Rear closure of a 46 mm underwater motor pod; it also carries shaft, cable and frame. Datum: seam with the motor housing, plus is aft; angles are about the shaft.

- Housing: bore 42.5 for 6.5 mm forward of the seam, then 42. Space is free to −10.5.
- Bearing 6 × 13 × 5, front face at +2, thrust 87 N either way.
- Seal carrier behind it: M16 × 1 from +10.6 to +16.3, O-ring bore 18.4, flange 22, flush at +20.5.
- Two M3 × 30 screws with 7 × 0.5 mm washers, from aft at radius 16, 70° and 250°, 1.3 kN each, reaching −17.5. Dowel 3 mm at radius 16, 0°, ending at −2.
- Four radial 5 mm rods with 6 mm M4 studs at +5.5, 45° and every 90°; 147 N parallel to the shaft at radius 45.
- Cable 8 mm at 180°, +7. Its socket, 14.6 × 5.6, centres on radius 15.4 and ends at −8; resin will surround the joints.
- 3 bar outside, sea water. 1,000 a year.

Nearly everything here is concentric, so the cap is turned from 6061-T6 at both ends, then milled and drilled, and anodised against sea water.

The 10 mm spigot carries a 40.1 mm groove. In the 42.5 bore it squeezes a 1.5 mm O-ring by 20 %. Each M3 screw could leak, so its head sits over a 4.45 mm gland for a 1 mm O-ring, and a 3.05 mm guide below centres the shank.

Each rod enters a 5.05 mm socket 5 mm deep before its thread starts. The rod's full section then takes the bending and the stud only pulls.

The cable port has its own O-ring groove. Inside, a well opens forward so that the joints can be made and potted from the front. It leaves 1.2 mm of wall to the bearing seat but would break into the thread behind, so only its outer part goes deeper, to let resin round the jacket. A 12 mm radius rounds the tail.

The part in CadQuery (millimetres):

```python
"""End cap. Its origin is on the seam."""

import math
import cadquery as cq

EDGE = 0.3  # broken edges
LEAD = 0.5  # lead-in of bores and spigots
SLIP = 0.04  # taken off a spigot that slides into its seat
PITCH = {3: 0.5, 4: 0.7, 5: 0.8}  # ISO 261 coarse threads
CLEAR = {3: 3.2, 4: 4.5}  # ISO 273 clearance holes
THREAD_SINK = 0.2  # chamfer at the mouth of a thread
POD_D = 46
SEAM_AT = 82.5
SPIGOT_SEAT_D = 42  # the housing's bore that centres the cap
GLAND_L = 6.5
RAMP_L, RAMP_H = 1.2, 0.4  # ramp that eases a rubber seal in
CAP_L, CAP_R = 20.5, 12
SPIGOT_L, SPIGOT_D = 10, 42.4
GROOVE_D, GROOVE_W, GROOVE_FROM_SEAM = 40.1, 2.1, 1.9  # squeezes the O-ring by a fifth
CAP_FACE_AT = SEAM_AT - SPIGOT_L
CAP_END_AT = SEAM_AT + CAP_L
BEARING_D = 13
OUTPUT_BEARING_AT = 84.5
ABUTMENT_D = 11.4  # shoulders that bear on the outer ring alone
RETAINER_THREAD = 16
RETAINER_THREAD_AT, NECK_AT = 93.1, 98.8  # the thread runs from the one to the O-ring's neck
CAP_RELIEF_D = 16.3
CAP_RELIEF_W = 1.5
NECK_GLAND_D = 18.4  # squeezes the O-ring by a fifth
RETAINER_D = POD_D - 2 * CAP_R
RETAINER_T = 1.8
RETAINER_GAP = 0.2
TIE_SCREW = 3
TIE_SCREW_R = 16
TIE_SCREW_ANGLES = (70, 250)
TIE_SEAT_AT, TIE_CBORE_D = 94.5, 7.5
TIE_GLAND_D = 4.45
TIE_GLAND_L = 1.5
TIE_SINK_D, TIE_SINK_ANGLE = 5, 60  # leads the M3 screw's O-ring into its gland
TIE_GUIDE_D, TIE_GUIDE_L = 3.05, 3  # reamed under the gland; it centres the shank in its O-ring
DOWEL_ANGLE = 0
DOWEL_HOLE = 3.1
DOWEL_IN = 9
TIE_GUIDE_AT = TIE_SEAT_AT - TIE_GLAND_L - TIE_GUIDE_L
PORT_D, PORT_SINK_D, PORT_AT, CABLE_ANGLE = 8.3, 9.3, 89.5, 180
PORT_GROOVE_D = 10.3
PORT_GROOVE_R = 19.3
PLUG_R = 15.4
PLUG_W = 14.6
PLUG_T = 5.6
PLUG_SEAT_L = 2
PLUG_PLAY = 0.1
WELL_CORNER_R, WELL_FLOOR_AT, SUMP_FLOOR_AT = 3, 90, 94.8  # the sump lets the resin round the jacket
WELL_CORNERS = [(PLUG_R, -3), (PLUG_R, 3), (10.7, 2.3), (10.7, -2.3)]  # the corners' centres, along and across the port
BARS, BAR_ANGLE = 4, 45
FRAME_SCREW = 4
STRUT_AT = 88
SOCKET_D, SOCKET_L, SOCKET_TAP_L = 5.05, 5, 7.1  # the full rod is bonded in the cap and takes the bending, so that the stud only pulls
SOCKET_SINK_D = 5.6
STRUT_FOOT_R = POD_D / 2 - SOCKET_L
BAR_ANGLES = [BAR_ANGLE + 360 / BARS * k for k in range(BARS)]


def polar(r, angle, z=0):
    return (r * math.cos(math.radians(angle)), r * math.sin(math.radians(angle)), z)


def radial(r, angle, z):
    """A workplane on a round piece that faces outward, with its x along the axis."""
    return cq.Workplane(cq.Plane(polar(r, angle, z), (0, 0, 1), polar(1, angle)))


def turned(*corners):
    """The round solid with a half section through corners (r, z); a third number is the radius of an arc that ends there, positive if it turns clockwise."""
    section = cq.Workplane("XZ").moveTo(*corners[0])
    for corner in corners[1:]:
        if len(corner) == 3:
            section = section.radiusArc(corner[:2], corner[2])
        else:
            section = section.lineTo(*corner)
    return section.close().revolve(360, (0, 0, 0), (0, 1, 0))


def band(inner_d, outer_d, low, high):
    """A plain ring, or the cutter of a groove."""
    return turned((inner_d / 2, low), (outer_d / 2, low), (outer_d / 2, high), (inner_d / 2, high))


def toward_port(z):
    """A workplane across the axis, with its x toward the cable."""
    return cq.Workplane(cq.Plane((0, 0, z), polar(1, CABLE_ANGLE), (0, 0, 1)))


def at_tie_screws(z):
    """A workplane across the axis, with a point on each tie screw."""
    return cq.Workplane("XY", origin=(0, 0, z)).pushPoints([polar(TIE_SCREW_R, angle) for angle in TIE_SCREW_ANGLES])


def tapped(d, depth, point=118):
    """The cutter of a blind tapped hole below z = 0: thread, and the tap drill two pitches deeper with its point."""
    core = (d - PITCH[d]) / 2
    floor = -depth - 2 * PITCH[d]
    tip = floor - core * math.tan(math.radians(90 - point / 2))
    return turned((0, 0), (0, tip), (core, floor), (core, -depth), (d / 2, -depth), (d / 2, 0))


def cap_spigot():
    pilot, land = (SPIGOT_SEAT_D - SLIP) / 2, LEAD - GLAND_L
    return [(pilot - LEAD, -SPIGOT_L), (pilot, LEAD - SPIGOT_L), (pilot, land), (SPIGOT_D / 2, land + LEAD), (SPIGOT_D / 2, 0), (POD_D / 2 - EDGE / 2, 0), (POD_D / 2, EDGE / 2)]


def cap_tail():
    return [(POD_D / 2, CAP_L - CAP_R), (POD_D / 2 - CAP_R, CAP_L, -CAP_R)]


def cap_bore():
    """From the tail to the bearing's shoulder: the seats of the retainer's flange, O-ring, thread and nose."""
    recess, neck, relief, shoulder = (at - SEAM_AT for at in (CAP_END_AT - RETAINER_T - RETAINER_GAP, NECK_AT, RETAINER_THREAD_AT - CAP_RELIEF_W, OUTPUT_BEARING_AT))
    return [(RETAINER_D / 2, recess), (NECK_GLAND_D / 2 + RAMP_H / 2, recess), (NECK_GLAND_D / 2, recess - RAMP_L / 2), (NECK_GLAND_D / 2, neck),
            (RETAINER_THREAD / 2 + THREAD_SINK, neck), (RETAINER_THREAD / 2, neck - THREAD_SINK), (RETAINER_THREAD / 2, relief),
            (BEARING_D / 2 + EDGE, relief), (BEARING_D / 2, relief - LEAD), (BEARING_D / 2, shoulder), (ABUTMENT_D / 2, shoulder)]


relief, port = RETAINER_THREAD_AT - SEAM_AT, PORT_AT - SEAM_AT
strut, tie_seat = STRUT_AT - SEAM_AT, TIE_SEAT_AT - SEAM_AT
strut_hole = tapped(FRAME_SCREW, SOCKET_TAP_L)

cap = turned(*cap_spigot(), *cap_tail(), *cap_bore(), (ABUTMENT_D / 2, -SPIGOT_L))
cap = cap.cut(band(BEARING_D + 2 * EDGE, CAP_RELIEF_D, relief - CAP_RELIEF_W, relief))  # thread relief
cap = cap.cut(band(GROOVE_D, POD_D, -GROOVE_FROM_SEAM - GROOVE_W, -GROOVE_FROM_SEAM))  # O-ring groove

# socket's seat, well and sump
seat = toward_port(-SPIGOT_L).center(PLUG_R, 0).slot2D(PLUG_W + PLUG_PLAY, PLUG_T + PLUG_PLAY, 90).extrude(PLUG_SEAT_L)
well = toward_port(-SPIGOT_L).polyline(WELL_CORNERS).close().offset2D(WELL_CORNER_R).extrude(WELL_FLOOR_AT - CAP_FACE_AT)
sump_w = WELL_CORNERS[1][1] - WELL_CORNERS[0][1] + 2 * WELL_CORNER_R
sump = toward_port(-SPIGOT_L).center(PLUG_R, 0).slot2D(sump_w, 2 * WELL_CORNER_R, 90).extrude(SUMP_FLOOR_AT - CAP_FACE_AT)
cap = cap.cut(seat).cut(well).cut(sump)

cap = cap.copyWorkplane(radial(POD_D / 2, CABLE_ANGLE, port)).cskHole(PORT_D, PORT_SINK_D, 90, POD_D / 2 - PLUG_R)
cap = cap.cut(radial(PORT_GROOVE_R, CABLE_ANGLE, port).circle(PORT_GROOVE_D / 2).extrude(GROOVE_W))

for angle in BAR_ANGLES:
    cap = cap.copyWorkplane(radial(POD_D / 2, angle, strut)).cskHole(SOCKET_D, SOCKET_SINK_D, 90, SOCKET_L)
    cap = cap.cut(cq.Workplane(obj=strut_hole.val().moved(radial(STRUT_FOOT_R, angle, strut).plane.location)))

cap = (
    cap.copyWorkplane(cq.Workplane("XY", origin=(0, 0, tie_seat)))
    .pushPoints([polar(TIE_SCREW_R, angle) for angle in TIE_SCREW_ANGLES])
    .cskHole(TIE_GUIDE_D, TIE_SINK_D, TIE_SINK_ANGLE)
)
cap = cap.cut(at_tie_screws(tie_seat).circle(TIE_GLAND_D / 2).extrude(-TIE_GLAND_L))
cap = cap.cut(at_tie_screws(tie_seat).circle(TIE_CBORE_D / 2).extrude(CAP_L))
cap = cap.cut(at_tie_screws(-SPIGOT_L).circle(CLEAR[TIE_SCREW] / 2).extrude(TIE_GUIDE_AT - CAP_FACE_AT))

dowel = cq.Workplane(cq.Plane(polar(TIE_SCREW_R, DOWEL_ANGLE, -SPIGOT_L), (1, 0, 0), (0, 0, -1)))
cap = cap.copyWorkplane(dowel).cskHole(DOWEL_HOLE, DOWEL_HOLE + 2 * LEAD, 90, DOWEL_IN)

result = cap
```
